In a UPS's power drawer, cooling air must not escape over the copper plates above the heat sinks. Design a dam to stand on these plates; 800 a year.

They are 396 mm wide; x counts from their middle, height from their top. Behind the dam's front, 60 mm is free. Under it lie a plus plate and, within 32 mm of the middle, a midpoint strap, 8 mm and 400 V apart. A minus plate lies 1 mm below both.

With the drawer in, a flat steel sheet lies over the dam, 43 mm above the plates. When the drawer is pulled out, the dam passes under a steel sill at 37 mm. Cables run beyond x ±204.

Two resistor tubes, 16 mm across, lie ahead of the dam and along the air stream, at x 33, height 20 and x 171, height 17. Each gives off 400² / 6800 = 23.5 W and needs some moving air. Allow 100 Pa on the dam.

The dam touches conductors 400 V apart, so it has to insulate. GPO-3, a glass-polyester laminate, is sold as an angle; a length is sawn off and drilled.

The angle is 3 mm thick and 396 mm long, the plates' full width. Its upright is 35 mm high, which leaves 2 mm under the sill when the drawer slides out. The 20 mm foot lies behind the upright, on the free strip.

It is glued down. Screws would have to go through the plus plate toward the minus plate 1 mm below. The load is small, even counted up to the sheet above: 100 Pa × 0.396 × 0.043 m = 1.7 N, on more than 60 cm² of adhesive.

A closed dam would leave nearly still air round the two resistors. Each therefore has a 16 mm hole behind it, at x 33 and 171. Both lie 20 mm up, in line with one tube and 3 mm above the axis of the other.

The angle alone wouldn't hold the air back. With the drawer in, 43 − 35 = 8 mm stays open between the upright and the sheet above: 396 × 8 mm = 32 cm², eight times the two holes' 4 cm². A lip of 1 mm silicone rubber, 396 × 16 mm, is therefore glued to the top 6 mm of the upright's front, 1 mm clear of the holes. The lip stands 10 mm above the upright, so it bears on the sheet, and it folds into the 2 mm under the sill when the drawer slides. It is drawn unbent, 2 mm taller than the room under the sheet.

CAD program (CadQuery, mm):

```python
"""Air dam. An insulating angle on the plus plate, with two vents for the air that cools the bleeders. A rubber lip, drawn unbent, closes the 8 mm above it."""

import cadquery as cq

SINK_PITCH = 102
SINK_X = [(k - 1.5) * SINK_PITCH for k in range(4)]
DAM = (20, 35, 3)
LIP = (1, 16, 6)  # silicone rubber: thickness, height, and how much of that is glued to the upright
CAN_PITCH = 32
CAN_Y = (118, 202)
LINK_HALF = 198
BLEEDER = (16, 100)
BLEEDER_OFF = (18, 20)

MIDDLE_POSTS = [(x, y) for y in (CAN_Y[0] + CAN_PITCH / 2, CAN_Y[1] - CAN_PITCH / 2) for x in SINK_X]
MINUS_POSTS = [(x, CAN_Y[1] + CAN_PITCH / 2) for x in SINK_X]
STRAP_POSTS = MIDDLE_POSTS[5:7]
BLEEDERS = [(STRAP_POSTS[1], -1), (MINUS_POSTS[3], 1)]  # the rear post, and the side of the tube
DAM_VENTS = [(x + side * BLEEDER_OFF[0], BLEEDER_OFF[1]) for (x, _), side in BLEEDERS]

foot, high, t = DAM
thick, tall, lap = LIP
vents = cq.Workplane("XZ").pushPoints(DAM_VENTS).circle(BLEEDER[0] / 2).extrude(-t)
dam = (
    cq.Workplane("YZ")
    .polyline([(0, 0), (foot, 0), (foot, t), (t, t), (t, high), (0, high)])
    .close()
    .extrude(LINK_HALF, both=True)
    .cut(vents)
)
lip = cq.Workplane("XY").box(2 * LINK_HALF, thick, tall, centered=(True, False, False)).translate((0, -thick, high - lap))
dam = dam.union(lip)  # glued on

result = dam
```
